- Holds the outer ring of a motor's front bearing in its seat, so that the shaft end keeps its place.
- Datum: shaft axis and the bearing's rear face, z 0; z rearward.
- Bearing: 80 mm outside; its outer ring reaches in to 68 mm. Inside that are a seal and the turning inner ring, which must stay free.
- Housing: a round boss, 108 mm across, with its face at z −0.25; four M4 threads at radius 48, at 45° and every 90°.
- Brake: a fixed ring begins at z 5. Nothing may touch it, screw heads included.
- Load: a spring already pushes the bearing forward with 200 to 400 N. The retainer takes rearward knocks when a coupling is fitted.
- Dry, up to 90 °C.
- 1,500 a year.

With 5 mm between bearing and brake, a flat ring is all that fits. It is 4 mm thick, which leaves 1 mm free, and the M4 screws are countersunk so that their heads don't use it up.

The bore is 70 mm. It covers the bearing's outer ring over 5 mm of radius and stays clear of seal and inner ring. Outside, the plate matches the 108 mm boss.

The boss lies 0.25 mm below the bearing's face, so the plate meets the bearing first, and the screws clamp the ring rather than the casting.

S355 sheet is laser cut, which needs no tool. The four holes are drilled and countersunk in a jig, the edges tumbled, and the plate zinc plated.

The model, in build123d:

```python
"""Bearing retainer."""

from math import cos, radians, sin
from build123d import *

CLEAR = {3: 3.4, 4: 4.5, 5: 5.5, 6: 6.6}                                      # ISO 273
FRONT_SHOULDER_D = 70
BOSS_D = 108
RETAINER_T = 4
RETAINER_R = 48


def turn(point, angle):
    """A point of the plane, turned about the origin; a corner radius stays with it."""
    c, s = cos(radians(angle)), sin(radians(angle))
    return (point[0] * c - point[1] * s, point[0] * s + point[1] * c, *point[2:])


def circle_of(radius, angles):
    return [turn((radius, 0), a) for a in angles]


def four(radius, first):
    return circle_of(radius, range(first, first + 360, 90))


def rearward(z, points=((0, 0),)):
    """Places on a face that looks to the rear."""
    return [Pos(x, y, z) for x, y in points]


RETAINER_SCREWS = four(RETAINER_R, 45)


def tube(bore, outside, long):
    with BuildPart() as part:
        with BuildSketch():
            Circle(outside / 2)
            Circle(bore / 2, mode=Mode.SUBTRACT)
        extrude(amount=long)
    return part.part


COUNTERSINK = 9.2                       # ISO 10642 M4

with BuildPart() as part:
    add(tube(FRONT_SHOULDER_D, BOSS_D, RETAINER_T))
    with Locations(rearward(RETAINER_T, RETAINER_SCREWS)):
        CounterSinkHole(CLEAR[4] / 2, COUNTERSINK / 2, RETAINER_T, 90)

result = part.part
```
